The bell links the magnet ring of a drone's outrunner motor to its shaft and gives the propeller a seat. All heights are from the motor's mounting face. The steel ring has a 26.8 mm bore and a 29 mm outside, and ends at 13.8 mm. Fourteen magnets, 4.2 mm wide and 1.2 mm thick, stand evenly spaced against its bore up to 11.75 mm. The shaft has a 5.03 mm seat above a shoulder at 13.6 mm, and the propeller sits at 18 mm. Inside, the stator is 24 mm across, and its windings reach up to 13 mm and need cooling air. The bell passes 0.2 N m at 30,000 rpm, outdoors. With four motors to an aircraft, 36 are made a year.

True running comes first at 30,000 rpm, so the spigot for the ring and the hole for the shaft are turned in one chucking. The bell is 7075-T6: it is light, and the steel ring already carries the magnetic flux.

The spigot is 26.87 mm, 0.07 mm larger than the ring's bore, and the ring stops against a 29 mm rim. Below 11.9 mm the spigot runs on as a comb with fourteen notches 4.3 mm wide, which space the magnets while they are bonded.

The roof starts at 13.6 mm, 0.6 mm above the windings. It thickens from 1 mm at the rim to 3 mm beside the 11 mm hub. Six windows milled through it let air reach the windings and leave six spokes. The torque is 0.2 N m / 13.4 mm = 15 N at the ring, or 2.5 N for each spoke.

The model, in build123d:

```python
"""Motor bell."""

import math
from build123d import *

EDGE_BREAK = 0.3
STATOR_D = 24
POLES = 14
AIR_GAP = 0.2
MAGNET_T = 1.2
MAGNET_W = 4.2
BELL_D = 29
RING_Z = (3.5, 13.8)
RING_BORE = STATOR_D + 2 * (AIR_GAP + MAGNET_T)
RING_PRESS = 0.07
BELL_SPIGOT_Z = 11.9
BELL_TEETH_Z = 10.8  # the spigot runs on as a comb that spaces the magnets
BELL_NOTCH_W = MAGNET_W + 0.1
BELL_CEILING = 13.6
BELL_INSIDE_D = 25.2
BELL_RIM_Z = 14.6
BELL_CONE_Z = 16.6
BELL_HUB_D = 11
PROP_SEAT = 18
SPOKES = 6
BELL_WINDOW = (4.6, 12.5, 27, 1.3)  # apex, outer radius, half angle, corner radius
SHAFT_D = 5  # the bell's hole: plain, a press fit on the shaft's 5.03 mm seat


def polar(r, angle):
    return r * math.cos(math.radians(angle)), r * math.sin(math.radians(angle))


def spun(points):
    """A half section (radius, height) to revolve about z."""
    with BuildSketch(Plane.XZ, mode=Mode.PRIVATE) as sketch:
        Polygon(*points, align=None)
    return sketch.sketch


def bell_window():
    apex, outer, angle, corner = BELL_WINDOW
    with BuildSketch(mode=Mode.PRIVATE) as window:
        with BuildLine():
            Polyline(polar(outer, angle), (apex, 0), polar(outer, -angle))
            ThreePointArc(polar(outer, -angle), (outer, 0), polar(outer, angle))
        make_face()
        fillet(window.vertices(), corner)
    return window.sketch


bore, spigot, c = SHAFT_D / 2, (RING_BORE + RING_PRESS) / 2, EDGE_BREAK
with BuildPart() as bell:
    revolve(spun([(bore + c, BELL_CEILING), (BELL_INSIDE_D / 2, BELL_CEILING), (BELL_INSIDE_D / 2, BELL_TEETH_Z), (spigot - c, BELL_TEETH_Z), (spigot, BELL_TEETH_Z + c), (spigot, RING_Z[1]),
                  (BELL_D / 2, RING_Z[1]), (BELL_D / 2, BELL_RIM_Z - c), (BELL_D / 2 - c, BELL_RIM_Z), (BELL_INSIDE_D / 2, BELL_RIM_Z), (BELL_HUB_D / 2, BELL_CONE_Z),
                  (BELL_HUB_D / 2, PROP_SEAT), (bore, PROP_SEAT), (bore, BELL_CEILING + c)]), Axis.Z)
    with BuildSketch():
        with PolarLocations(0, SPOKES):
            add(bell_window())
    extrude(amount=PROP_SEAT, mode=Mode.SUBTRACT)
    with BuildSketch():
        with PolarLocations(BELL_INSIDE_D / 2, POLES):
            Rectangle(BELL_D - BELL_INSIDE_D, BELL_NOTCH_W)
    extrude(amount=BELL_SPIGOT_Z, mode=Mode.SUBTRACT)

result = bell.part
```
